Small intermediate gear for the roll drive of a camera head. It links a motor's pinion to a large gear that stands still, and the head walks round the large one.
- Pinion: 18 teeth, 12.5 mm from this gear's axis. Large gear: 64 teeth, 24 mm away on the opposite side. Both have module 0.5, 20° pressure angle and 3.5 mm face width.
- All gears run from 1 to 4.5 mm above the motor's mounting plate.
- Pivot: a stainless pin with a 3.96 mm journal, 4.6 mm between the plate and the pin's head.
- The large gear takes 0.9 N m at peak, at under 7 rpm.
- Dry, sealed room; greased at assembly and not again for years. 50 a year.

Both centre distances give the same answer: 32 teeth at module 0.5.

The peak torque puts 0.9/0.016 = 56 N on a tooth, or about 88 MPa in bending over the 3.5 mm face. Drawn C360 brass bar yields above 200 MPa, so it is strong enough, and it hobs cleanly.

Brass also runs well on stainless steel, so the gear turns straight on the pin with a 4 mm bore and needs no bush. The two tooth forces add up to 112 N on 4 × 4.4 mm of bore, only 6.4 MPa at about 13 rpm.

A 7 mm boss, 0.9 mm high, holds the teeth off the plate and in line with their mates. With it the gear is 4.4 mm long, which leaves 0.2 mm of end play under the pin's head. The teeth are 0.05 mm thinner than half the pitch, so that the mesh never binds.

The model, in FreeCAD:

```python
"""Roll idler, drawn from the plate side of its teeth; the mounting plate lies at z = -1."""

import math
import FreeCAD as App
import Part
from FreeCAD import Vector

HEAD_M = 0.5
HEAD_GEAR_W = 3.5
HEAD_BACKLASH = 0.05
ROLL_TEETH = (32, 64)
HEAD_PIN = (3, 3.4, 4, 4.6)  # pressed end and journal: diameter, length
UP = Vector(0, 0, 1)


def half_section(*corners):
    """The half section of a round piece through (diameter, z)."""
    points = [Vector(diameter / 2, 0, z) for diameter, z in corners]
    return Part.Face(Part.makePolygon(points + points[:1]))


def tooth_gap(module, teeth, backlash):
    """The gap between two 20 degree involute teeth, on the x axis."""
    pressure, pitch = math.radians(20), module * teeth / 2
    base, root, top = pitch * math.cos(pressure), pitch - 1.25 * module, pitch + 1.3 * module

    def flank(r, side):
        roll = math.acos(min(base / r, 1))
        half = (math.pi * module / 2 + backlash) / (2 * pitch) + math.tan(roll) - roll - math.tan(pressure) + pressure
        return Vector(r * math.cos(half), side * r * math.sin(half), 0)

    start = max(base, root + 0.3 * module)
    floor = flank(start, 1).y * root / start - 0.2 * module
    middle = (start + top) / 2
    edges = [
        Part.Arc(flank(start, -1), flank(middle, -1), flank(top, -1)).toShape(),
        Part.makeLine(flank(top, -1), flank(top, 1)),
        Part.Arc(flank(top, 1), flank(middle, 1), flank(start, 1)).toShape(),
    ]
    points = [
        flank(start, 1),
        flank(root + 0.25 * module, 1),
        Vector(root, floor, 0),
        Vector(root, -floor, 0),
        flank(root + 0.25 * module, -1),
        flank(start, -1),
    ]
    edges += [Part.makeLine(a, b) for a, b in zip(points, points[1:])]
    return Part.Face(Part.Wire(edges))


def cut_teeth(blank, module, teeth, backlash, z, width):
    """Spur teeth in a blank, one of them on the x axis."""
    gap = tooth_gap(module, teeth, backlash).translated(Vector(0, 0, z)).extrude(UP * width)
    return blank.cut([gap.rotated(Vector(0, 0, 0), UP, (k + 0.5) * 360 / teeth) for k in range(teeth)])


def tip_diameter(module, teeth):
    return module * (teeth + 2)


teeth = ROLL_TEETH[0]

tip = tip_diameter(HEAD_M, teeth)
section = half_section((HEAD_PIN[2], -0.9), (7, -0.9), (7, 0), (tip, 0), (tip, HEAD_GEAR_W), (HEAD_PIN[2], HEAD_GEAR_W))
gear = section.revolve(Vector(0, 0, 0), UP, 360)
gear = cut_teeth(gear, HEAD_M, teeth, HEAD_BACKLASH, 0, HEAD_GEAR_W)

result = gear
Part.show(result)
```
